Right half of a toy's gearbox; the left half exists. Places are (x,z) in mm; y runs outward from the split.

- Left half: same rim, x −27 to 46, z 22.5 to 63. It has 2.1 mm dowel sockets at (−9.8,56) and (1.4,25.6), and takes 2.3 × 20 screws at (−22.7,32.2), (13.6,26.4) and (42,49.5).
- Upright shafts in the split: 4.4 mm journal at x −17, z 30–32.4; 2 mm shafts at x −6.45 and 6.1.
- Cross shafts: 2 mm at (4.85,48), its pinion ending at y 12.8; 3 mm at (22.3,46.5), its gear ending at y 12.35.
- Roof hinge: 2 mm pin at (22,68.5), lug within y 2.6–8.6.
- Motor: 20 × 15 can, axis z 34.5, x 19.5–44.5. On the axis, a 6 mm boss in front to x 17.9 and a 10 mm boss behind to x 46.5; solder tags behind at y 3, z 42, to x 47.5.
- Chassis: 8 mm sleeve at x −17 up to z 26.1; screw posts at x −4 and 43, y 18.7, top z 27.4.

A crank sweeps 10 mm round the 3 mm shaft from y 16.1. Its rod pulls 41 N at y 22.3.

The upright shafts lie in the split, so each half holds half of each of their bearings. These grooves are open toward the mould's parting, and all ribs stand in the direction of draw. Two plates therefore mould the piece in ABS without slides.

The inside is 13 mm deep, which leaves the pinion 0.2 mm of end play. Walls are 1.4 mm, with ribs under the shafts and round the motor.

Of the shafts in the box, the crank's carries the most. Bosses inside and outside the wall make its bearing 3.35 mm long and stop 0.2 mm short of gear and crank. With the other bearing about 24 mm away, the rod's 41 N becomes some 55 N here, or 55 / (3 × 3.35) = 5.5 MPa.

Two 2 mm dowels align the halves before the screws go in. The feet have slots open to the outside, again to avoid slides. The hinge lug's bore is 2.05 mm, so that the pin slips in.

CAD program (CadQuery, mm):

```python
"""Right gearbox half."""

import math
import cadquery as cq


def polar(radius, degrees, about=(0, 0)):
    return about[0] + radius * math.cos(math.radians(degrees)), about[1] + radius * math.sin(math.radians(degrees))


DRAFT = 0.7
CLEARANCE_HOLE = 2.5
BOSS = 4.8
SHORT_SEAT = 1.3
PIN, RUNNING_BORE = 2, 2.2  # knurled steel shafts and hinge pins
SLIP_BORE = 2.05
LEAD_IN = 0.3
STOUT_RUNNING_BORE = 3.2
CURL = 1.8
DECK_Z = 22.5
TURNTABLE_X = -17
SLEEVE = 8
GEARBOX_SCREWS, GEARBOX_SEAT_Z = [(x, 18.7) for x in (-4, 43)], 27.4  # low enough for the crank's rod to pass over
MODULE = 0.5
CRANK_MODULE = 0.7
PINION = 10
CLUSTER_WHEEL = 40
CLUSTER_PINION = 12
DRIVE_GEAR = 30
WORM_WHEEL = 33
CRANK_GEAR = 40
MESH_PLAY = 0.05
GEAR_BORE = 2.15
WORM_D = 6
WORM_X = TURNTABLE_X + MODULE * (CLUSTER_PINION + DRIVE_GEAR) / 2 + MESH_PLAY
CROWN_X = WORM_X + MODULE * (PINION + CLUSTER_WHEEL) / 2 + MESH_PLAY
MOTOR_X, MOTOR_Z, MOTOR_TAGS = 19.5, 34.5, (7.5, 3)  # the solder tags: above the shaft, and to each side
CROWN_Z = MOTOR_Z - MODULE * PINION / 2 - 0.2  # its pitch plane
CLUTCH = (WORM_X + (WORM_D + MODULE * WORM_WHEEL) / 2 + MESH_PLAY, 48)
CRANK = polar(CRANK_MODULE * (PINION + CRANK_GEAR) / 2 + MESH_PLAY, -5, CLUTCH)
CRANK_GEAR_FACES = (8.3, 12.1)
DRIVE_GEAR_Z = 26.7
DRIVE_GEAR_JOURNAL = (4.4, 3.3, 5.7)
END_PLAY = 0.2
GEARBOX_HALF = 13  # inside
GEARBOX_WALL = 1.4
GEARBOX_BOLTS, GEARBOX_DOWELS = [(-22.7, 32.2), (13.6, 26.4), (42, 49.5)], [(-9.8, 56), (1.4, 25.6)]
ROOF_HINGE = (22, 68.5)
LEVER_Y = (16.1, 20.1)
GEARBOX_LUG_Y = (2.6, 8.6)


def oblong(u0, u1, v0, v1):
    return [(u0, v0), (u1, v0), (u1, v1), (u0, v1)]


def inset(points, amount):
    """A counterclockwise polygon with every side moved inward."""
    corners = [cq.Vector(p) for p in points]
    moved = []
    for i, corner in enumerate(corners):
        u = (corner - corners[i - 1]).normalized()
        v = (corners[(i + 1) % len(corners)] - corner).normalized()
        p = corner + (v - u) * (amount / u.cross(v).z)
        moved.append((p.x, p.y))
    return moved


def prism(points, start, end, draft=DRAFT):
    """A polygon drawn in (x, z), extruded along Y. It is full size at start and narrows by the draft."""
    narrowed = inset(points, abs(end - start) * math.tan(math.radians(draft)))
    return (
        cq.Workplane("XZ", origin=(0, start, 0))
        .polyline(points).close()
        .workplane(offset=start - end)
        .polyline(narrowed).close()
        .loft(ruled=True)
    )


def bosses(diameter, places, start, end, draft=DRAFT):
    """Round prisms along Y, full size at start and narrowing by the draft."""
    length = abs(end - start)
    cone = cq.Solid.makeCone(
        diameter / 2, diameter / 2 - length * math.tan(math.radians(draft)), length,
        cq.Vector(0, 0, 0), cq.Vector(0, 0, 1 if end < start else -1),
    )
    return cq.Workplane("XZ", origin=(0, start, 0)).pushPoints(places).eachpoint(lambda loc: cone.moved(loc), True)


def holes(axis, diameter, places, start, end):
    plane, way = {"X": ("YZ", 1), "Y": ("XZ", -1), "Z": ("XY", 1)}[axis]
    return cq.Workplane(plane).workplane(offset=way * start).pushPoints(places).circle(diameter / 2).extrude(way * (end - start))


def lead_ins(diameter, places, mouth):
    """Chamfers at the mouths of holes that run toward +Y."""
    return bosses(diameter + 2 * LEAD_IN + 0.2, places, mouth - 0.1, mouth + LEAD_IN + 0.05, 45)


PORCH_Z = DRIVE_GEAR_Z - 2 * END_PLAY - GEARBOX_WALL  # the floor steps up under the drive gear
GEARBOX_OUTLINE = [(-27, PORCH_Z), (-12, PORCH_Z), (-12, DECK_Z), (46.2, DECK_Z), (46.2, 52), *[polar(16.7, a, CRANK) for a in (32, 55, 78, 102, 125)],
                   (7, 58.9), (-12.3, 58.9), (-12.3, 37.7), (-21, 37.7), (-27, 34)]

inside, floor = GEARBOX_HALF, DECK_Z + GEARBOX_WALL
outside = inside + GEARBOX_WALL
case = cq.Sketch().polygon([*GEARBOX_OUTLINE, GEARBOX_OUTLINE[0]]).vertices().fillet(1)
rib = DRIVE_GEAR_Z + DRIVE_GEAR_JOURNAL[1] + END_PLAY
ribs = [oblong(-26, -11.2, rib, rib + 2.3), oblong(-21.2, -19.7, rib + 1, 36.8), oblong(-11.5, -3.8, 54, 55.8),
        oblong(WORM_X - 2.2, WORM_X + 2.2, floor - 0.5, 25.5), oblong(CROWN_X - 1.7, CROWN_X + 1.7, floor - 0.5, CROWN_Z - 3.1),
        oblong(CROWN_X - 1.9, CROWN_X + 2.4, CROWN_Z + 4.4, 38.9)]

half = cq.Workplane("XZ").placeSketch(case).extrude(outside, taper=DRAFT).mirror("XZ")
half = half.cut(prism(inset(GEARBOX_OUTLINE, GEARBOX_WALL), 0, inside))
for profile in ribs:
    half = half.union(prism(profile, inside, 0, 0.5))
half = half.union(bosses(BOSS + 0.3, GEARBOX_BOLTS, inside, 0)).union(bosses(4.4, GEARBOX_DOWELS, inside, 0))

# motor cradle for a 130 can, 20 x 15
for x, top in ((25, 30.8), (41.5, 40)):
    half = half.union(prism(oblong(x, x + 1.3, floor - 0.5, top), inside, 7.55))
half = (
    half.union(prism(oblong(MOTOR_X - 1.5, MOTOR_X - 0.1, floor - 0.5, 30.8), inside, 0, 0.5))
    .cut(holes("X", 6.1, [(0, MOTOR_Z)], MOTOR_X - 2, MOTOR_X))
    .cut(holes("X", 10.1, [(0, MOTOR_Z)], 44, 47))
    .cut(prism(oblong(44, 47, MOTOR_Z + MOTOR_TAGS[0] - 1.5, MOTOR_Z + MOTOR_TAGS[0] + 1.5), 0, MOTOR_TAGS[1] + 1.8))
)

# bearings
thrust = CRANK_GEAR_FACES[1] + 0.25 + END_PLAY
half = (
    half.cut(holes("Z", SLEEVE + 0.1, [(TURNTABLE_X, 0)], DECK_Z, DRIVE_GEAR_Z))
    .cut(holes("Z", DRIVE_GEAR_JOURNAL[0] + 0.2, [(TURNTABLE_X, 0)], rib - 0.5, rib + 2.8))
    .cut(holes("Z", RUNNING_BORE, [(WORM_X, 0)], DECK_Z, 57.5))
    .cut(holes("Z", PIN + 0.05, [(CROWN_X, 0)], 25.7, 37.9))
    .union(bosses(4.8, [CLUTCH], outside, outside + 1.8))
    .cut(holes("Y", GEAR_BORE, [CLUTCH], 0, outside + 0.8))
    .cut(lead_ins(GEAR_BORE, [CLUTCH], inside))
    .union(bosses(6.4, [CRANK], inside, thrust))
    .union(bosses(6.4, [CRANK], outside, LEVER_Y[0] - END_PLAY))
    .cut(lead_ins(STOUT_RUNNING_BORE, [CRANK], thrust))
    .cut(bosses(CLEARANCE_HOLE + 0.28, GEARBOX_BOLTS, 0, outside, 0.55))
    .union(bosses(PIN, GEARBOX_DOWELS, 0, -2.5))
    .cut(holes("Y", STOUT_RUNNING_BORE, [CRANK], 7, 16))
)

# lug of the roof hinge, and feet
x, z = ROOF_HINGE
gearbox_lug = [(x - 2.5, 62), (x + 3.4, 62), (x + CURL - 0.3, z - 3.4), (x + CURL - 0.3, z), (x - 2, z)]
half = (
    half.union(prism(gearbox_lug, *GEARBOX_LUG_Y, 0.5))
    .union(bosses(4.4, [ROOF_HINGE], *GEARBOX_LUG_Y, 0.5))
    .cut(holes("Y", SLIP_BORE, [ROOF_HINGE], 2, 12))
    .cut(lead_ins(PIN, [ROOF_HINGE], GEARBOX_LUG_Y[0]))
)
for x, y in GEARBOX_SCREWS:
    foot = prism(oblong(x - 3.1, x + 3.1, GEARBOX_SEAT_Z, GEARBOX_SEAT_Z + SHORT_SEAT), outside - 0.5, y + 2.6, 0.5)
    slot = (
        cq.Workplane("XY", origin=(x, y + 2.5, GEARBOX_SEAT_Z - 1))
        .slot2D(5 + CLEARANCE_HOLE, CLEARANCE_HOLE, 90)
        .extrude(4)
    )
    half = half.union(foot).cut(slot)

result = half
```
